The customer builds his disconnector's mechanism and its interlock onto our breaker bay, and his cables plug in beside them. All need a base plate in front of the tank wall. It carries the mechanism, these fittings and the pull of cables, no breaker load.

Datum is the centre of the left tank boss; x to the right, y up, in mm. Two bosses, 18 mm across with M8 threads, stand 20 mm off the wall at (0, 0) and (175, 0). On the plate's front go:
- a guide plate, three M6 screws at (18.5, 62), (34.5, 62) and (50.5, 62)
- one M6 screw for the interlock at (-17.5, 66)
- two socket brackets, M4 screws at (-42, 5), (-24, 5) and (131, 5), (149, 5)

Once the plate is on, nobody can reach behind it. An earth stud must stay free toward the front, and its washer limits the plate at x = -55, the side wall at x = 217, the bay's lower edge at y = -20, and M8 studs at y = 77.5. Indoors, 2,000 a year.

Only 20 mm lies between this plate and the tank, so no nut can be held behind it. The threads have to be in the plate itself, and that sets the thickness: 6 mm gives M6 six full turns and M4 more than eight. It also lets the plate stand on two bosses alone, without bent edges. The working forces of the customer's mechanism are not given, and still have to be checked against this.

The blank is 254 × 89.5 mm with 8 mm corners. It covers all the fixing points and stays 5 to 6 mm clear of the earth stud's washer and the bay's lower edge, and 3 mm below the M8 studs.

S235 is cut by laser, with 9 mm holes for the M8 screws. That leaves 0.5 mm all round to line the plate up on the welded bosses. The four M6 and four M4 holes are then drilled and tapped in a jig. Two plain 5 mm holes lie near the upper left corner. Zinc plating protects the steel indoors.

The model, in FreeCAD:

```python
"""Interlock plate.

The origin lies 55 mm to the right of the left boss's centre and 145 mm above it;
x to the right, y up, z = 0 on the plate's front face.
"""

import FreeCAD as App
import Part
from FreeCAD import Vector

FLOOR = -165  # lower edge of the bay
INTERLOCK_T = 6
INTERLOCK_BOSSES = [(-55, -145), (120, -145)]
INTERLOCK_SCREW = (-72.5, -79)
GUIDE_SCREWS = [(-36.5 + 16 * k, -83) for k in range(3)]
INTERLOCK_TAPS = [INTERLOCK_SCREW, *GUIDE_SCREWS]
SOCKET_NOSE = 16
SOCKET_FIXINGS = [(-9, 9), (9, 9)]
SOCKETS_UP = FLOOR + SOCKET_NOSE
BRANCH_X = -88
FIELD_X = 85
SOCKET_TAPS = [(x + aside, SOCKETS_UP + behind) for x in (BRANCH_X, FIELD_X) for aside, behind in SOCKET_FIXINGS]


def pane(x0, x1, y0, y1, radius):
    box = Part.makeBox(x1 - x0, y1 - y0, INTERLOCK_T, Vector(x0, y0, -INTERLOCK_T))
    corners = [e for e in box.Edges if abs(e.CenterOfMass.z + INTERLOCK_T / 2) < 0.01]
    return box.makeFillet(radius, corners)


def holes(d, *places):
    return [Part.makeCylinder(d / 2, INTERLOCK_T + 2, Vector(x, y, -INTERLOCK_T - 1)) for x, y in places]


plate = pane(-104, 150, FLOOR + 5, -70.5, 8)
plate = plate.cut(
    holes(6, *INTERLOCK_TAPS)  # M6
    + holes(4, *SOCKET_TAPS)  # M4
    + holes(5, (-97.5, -79), (-94, -90))
    + holes(9, *INTERLOCK_BOSSES)
)

result = plate
Part.show(result)
```
